Under each motor of a drone, this part closes the speed controller's bay, cools it and forms the lower half of the grip on the arm. Taking x outward from the motor's axis and z up from the axis of the 30 mm arm tube, it meets the upper half at z −2 with M3 screws at x −38 and 35.5, y ±14.2; the tube lies from x −93 to −46, with M3 clamp screws from above at x −89 and −79, y ±21.5. The controller is 62 mm across and sheds about 20 W from a 40 x 34 mm face at z −6.2; a wired lamp, up to 27.8 mm wide behind and 25.7 in front, looks out at x 47 between z −12 and −2. The propeller pulls up with 98 N at x 0, rain and spray reach every side, and 400 are needed a year.

Heat, sealing and clamping all point to metal, so the cover is milled from 6061-T6 and anodised. The bay's floor lies at z −7, which leaves 0.8 mm for a thermal pad. At 3 W/mK that pad costs 0.0008 / (3 x 0.00136) = 0.2 K/W, or 4 K at 20 W. Fourteen slots, 2.5 mm wide on a 4 mm pitch, leave fins 8.3 mm deep under a 1.2 mm floor.

A recess 0.8 mm deep round the bay takes a 1 mm gasket and squeezes it by a fifth. The lamp's lead way, 6 mm wide, runs into the bay beneath that gasket and would let rain in. Silicone sealant must fill it round the leads, flush with the recess's floor at z −2.8, before the gasket is laid. A 2 mm breather hole opens between two fins, with room inside for a membrane.

Along the tube the cover stops 0.8 mm below the axis, so the clamp screws can draw the halves onto the tube. Their threads are in the cover's ears. The cover screws' heads sink into 6 mm bores. The lamp's pocket is stepped, wide behind and narrower in front, so the lamp cannot fall out forwards.

The model, in CadQuery:

```python
"""Pod cover."""

import math
import cadquery as cq

CLEAR = {2: 2.4, 2.5: 2.9, 3: 3.4, 4: 4.5, 6: 6.6}  # clearance holes
HEAD_BORE = 6
TUBE_D = 30
POD_R, POD_HALF, POD_NOSE, POD_TAIL, NOSE_R, NOSE_BLEND, NECK_BLEND = 37, 18.5, 47, -93, 5.5, 8, 25
SEAM_Z = -2
POD_BOTTOM = -16.5
BOTTOM_R = 5
SEAM_X = -42
SLIT = 0.8
CLAMP_EAR_X = -75
CLAMP_EAR_Y = 25
CLAMP_EAR_BOTTOM = -10
CLAMP_EAR_R = 3.1
CLAMP_FLUTE = (3.2, 2.5)
CLAMP_SCREWS = [(x, y) for x in (-89, -79) for y in (-21.5, 21.5)]
COVER_SCREWS = [(x, y) for x in (-38, 35.5) for y in (-14.2, 14.2)]
COVER_SCREW_Z = -9
SEAT_END_R = 3
BAY_R = 33
BAY_FLOOR = -7
BREATHER_AT = (-26, 0)
BREATHER_D = 2
LAMP_WAY = 6
LAMP_WAY_Z = -6
FIN_PITCH, FIN_SLOT, FIN_Z, FIN_X, NOTCH_X, NOTCH_Y, NOTCH_Z = 4, 2.5, -8.2, (-30, 26), (-70, -46), 15, -6.5
FLUTE_X, FLUTE_DEPTH = (-42, -38, -34, 30, 34), 1.2  # the fins run out as shallow flutes
SPINE_X, STUD_Y, STUD, STUD_H = -2, 27, (5.4, 9), 2.5
GASKET_R = 35.5
GASKET_SEAT = 0.8
LAMP_X = 39.5
LAMP_STEP_X = 44.2
LAMP_HALF = 13
LAMP_BACK_HALF = 15
LAMP_Z = -12
LAMP_R = 1.6

FIN_SLOTS = [x for x in range(FIN_X[0], FIN_X[1] + 1, FIN_PITCH) if x != SPINE_X]
FIN_NOTCHES = list(range(NOTCH_X[0], NOTCH_X[1] + 1, FIN_PITCH))
CLAMP_FLUTES = [((CLAMP_SCREWS[0][0] + CLAMP_SCREWS[-1][0]) / 2, way * CLAMP_EAR_Y) for way in (-1, 1)]


def level(z):
    return cq.Workplane("XY", origin=(0, 0, z))


def block(x0, x1, half, z0, z1):
    """A box between two x and two heights, centred on y = 0."""
    return cq.Workplane("XY", origin=(x0, 0, z0)).box(x1 - x0, 2 * half, z1 - z0, centered=(False, True, False))


def drill(d, z0, z1, at=((0, 0),)):
    return level(z0).pushPoints(at).circle(d / 2).extrude(z1 - z0)


def waist_edges(x):
    return cq.selectors.BoxSelector((x - 1, -POD_HALF - 1, POD_BOTTOM), (x + 1, POD_HALF + 1, 0))


# pod outline
waist = math.sqrt(POD_R ** 2 - POD_HALF ** 2)
pod = (
    block(POD_TAIL, POD_NOSE, POD_HALF, POD_BOTTOM, -SLIT)
    .edges("|Z and >X").fillet(NOSE_R)
    .union(level(POD_BOTTOM).circle(POD_R).extrude(-SLIT - POD_BOTTOM))
)
pod = pod.edges("|Z").edges(waist_edges(waist)).fillet(NOSE_BLEND)
pod = pod.edges("|Z").edges(waist_edges(-waist)).fillet(NECK_BLEND)


def flank(x):
    strip = pod.intersect(cq.Workplane("XY", origin=(x, 0, 0)).box(0.2, 4 * POD_R, 4 * POD_R))
    return strip.vertices(">Y").val().Center().y


# where each notch and flute in the cover's flank ends: (x, y)
notch_roots = [(x, NOTCH_Y) for x in FIN_NOTCHES]
flute_roots = [(x, round(flank(x) - FLUTE_DEPTH, 1)) for x in FLUTE_X]

# clamp ears
back = CLAMP_EAR_X + 2 * CLAMP_EAR_R
half = [(POD_TAIL, CLAMP_EAR_Y), (CLAMP_EAR_X, CLAMP_EAR_Y), (CLAMP_EAR_X, POD_HALF), (back, POD_HALF)]
ear_height = -SLIT - CLAMP_EAR_BOTTOM
clamp_ears = (
    level(CLAMP_EAR_BOTTOM)
    .polyline([*half, *[(x, -y) for x, y in half[::-1]]]).close()
    .extrude(ear_height)
    .edges("|Z").edges("not >X").fillet(CLAMP_EAR_R)
    .cut(
        level(CLAMP_EAR_BOTTOM).pushPoints(CLAMP_FLUTES)
        .slot2D(2 * CLAMP_FLUTE[1], CLAMP_FLUTE[0], 90).extrude(ear_height)
    )
)

studs = (
    level(POD_BOTTOM - STUD_H)
    .pushPoints([(SPINE_X, -STUD_Y), (SPINE_X, STUD_Y)])
    .rect(*STUD).extrude(STUD_H)
    .edges("|Z").fillet(1.5)
)

# the seat of the arm tube, with the round end that the cutter leaves
tube_seat = (
    cq.Workplane("YZ", origin=(POD_TAIL - 1, 0, 0))
    .circle(TUBE_D / 2).extrude(SEAM_X - POD_TAIL + 1)
    .faces(">X").edges().fillet(SEAT_END_R)
)

lamp = (
    block(LAMP_X, LAMP_STEP_X, LAMP_BACK_HALF, LAMP_Z, 0)
    .edges("|Z").fillet(LAMP_R)
    .union(block(LAMP_X + LAMP_R, POD_NOSE + 1, LAMP_HALF, LAMP_Z, 0))
)

# the cover before its fins are slotted
cover = (
    pod.faces("<Z").edges("not <X").fillet(BOTTOM_R)
    .union(clamp_ears)
    .cut(block(SEAM_X - 0.3, POD_NOSE, POD_R, SEAM_Z, 0))
    .union(studs)
    .cut(tube_seat)
    .cut(drill(2 * BAY_R, BAY_FLOOR, 0))
    .cut(drill(2 * GASKET_R, SEAM_Z - GASKET_SEAT, 0))
    .cut(lamp)
    .cut(block(BAY_R - 1, LAMP_X + 1, LAMP_WAY / 2, LAMP_WAY_Z, 0))
    .cut(drill(3, CLAMP_EAR_BOTTOM, 0, CLAMP_SCREWS))
    .cut(drill(CLEAR[3], POD_BOTTOM, 0, COVER_SCREWS))
    .cut(drill(HEAD_BORE, POD_BOTTOM, COVER_SCREW_Z, COVER_SCREWS))
    .cut(drill(BREATHER_D, FIN_Z - 1, BAY_FLOOR, [BREATHER_AT]))
)

cover = cover.cut(
    level(POD_BOTTOM).pushPoints([(x, 0) for x in FIN_SLOTS])
    .rect(FIN_SLOT, 3 * POD_R).extrude(FIN_Z - POD_BOTTOM)
)
for roots, top in ((notch_roots, NOTCH_Z), (flute_roots, FIN_Z)):
    cover = cover.cut(
        level(POD_BOTTOM)
        .pushPoints([(x, way * (y + FIN_PITCH)) for x, y in roots for way in (-1, 1)])
        .slot2D(2 * FIN_PITCH, FIN_SLOT, 90).extrude(top - POD_BOTTOM)
    )

result = cover
```
